- A tricycle's rear wheel has one of these on each side of its hub. It joins seven spokes to the hub's tube.
- Measured from the wheel's middle plane and the axle's centre line:
  - the tube is steel, 15 mm outside, and ends at 35 mm; its end runs against a washer, which nothing else may touch;
  - the spokes are 2.8 mm mild steel wire, on lines from radius 135.4 mm in the middle plane to the axle 33 mm out. They end about 10 mm from the centre line, and this part lies on their outer side.
- Load: up to 920 N on the wheel, shared by the two sides.
- Rain and wet pavements.
- Needed: 80,000 a year.

Seven wires must meet a slim tube in a joint that can be welded quickly. A shallow cone does it. I blank and draw it from 1.2 mm DC01 sheet, and pierce the hole afterwards so that it stays round.

The cone slopes at 13.7 degrees, the same as the spokes, so each wire touches it along its whole lap. The outside is 32 mm, which gives about 6 mm of lap.

In the middle is a small flat, out to radius 9.5 mm, with a 15.2 mm hole that slips over the tube for welding. The outer face lies 33.4 mm from the middle plane, so the tube stands 1.6 mm proud and takes the side thrust alone.

The part in FreeCAD (millimetres):

```python
"""Rear hub cap. z = 0 is the outer face of its flat, 33.4 mm from the wheel's middle plane; z points away from that plane."""

from math import atan2, hypot, sqrt, tan
import FreeCAD as App
import Part
from FreeCAD import Vector

SLIP = 0.2
REAR_R = 152.5
FRONT_R = 254
TYRE_H = 17
TYRE_SQUEEZE = 0.5
RIM_T = 1.2
SPREAD = {REAR_R: 33, FRONT_R: 30}
LAP_AT = 13
LACE = {REAR_R: 0, FRONT_R: 11}  # how far the spokes aim past the axle: the front ones carry the drive
CAP_T, CAP_FLAT_R, REAR_CAP_D = 1.2, 9.5, 32
BARREL_D = 15


def rim_r(radius):
    """Of the middle of the rim's floor."""
    return radius - TYRE_H + TYRE_SQUEEZE - RIM_T / 2


def spoke_run(radius):
    """From a spoke's hole in the rim to where its line passes the axle."""
    return sqrt(rim_r(radius) ** 2 - LACE[radius] ** 2)


def cap_slope(radius):
    """A hub cap's cone follows the spokes where they lap it."""
    return atan2(SPREAD[radius] * hypot(LAP_AT, LACE[radius]), spoke_run(radius) * LAP_AT)


radius = REAR_R
d = REAR_CAP_D
shaft = BARREL_D

slope = cap_slope(radius)
bore_r = (shaft + SLIP) / 2
inner_flat_r = CAP_FLAT_R - CAP_T * tan(slope / 2)

profile = Part.makePolygon([
    Vector(bore_r, 0, 0),
    Vector(CAP_FLAT_R, 0, 0),
    Vector(d / 2, 0, -(d / 2 - CAP_FLAT_R) * tan(slope)),
    Vector(d / 2, 0, -CAP_T - (d / 2 - inner_flat_r) * tan(slope)),
    Vector(inner_flat_r, 0, -CAP_T),
    Vector(bore_r, 0, -CAP_T),
    Vector(bore_r, 0, 0),
])
result = Part.Face(profile).revolve(Vector(0, 0, 0), Vector(0, 0, 1), 360)
Part.show(result)
```
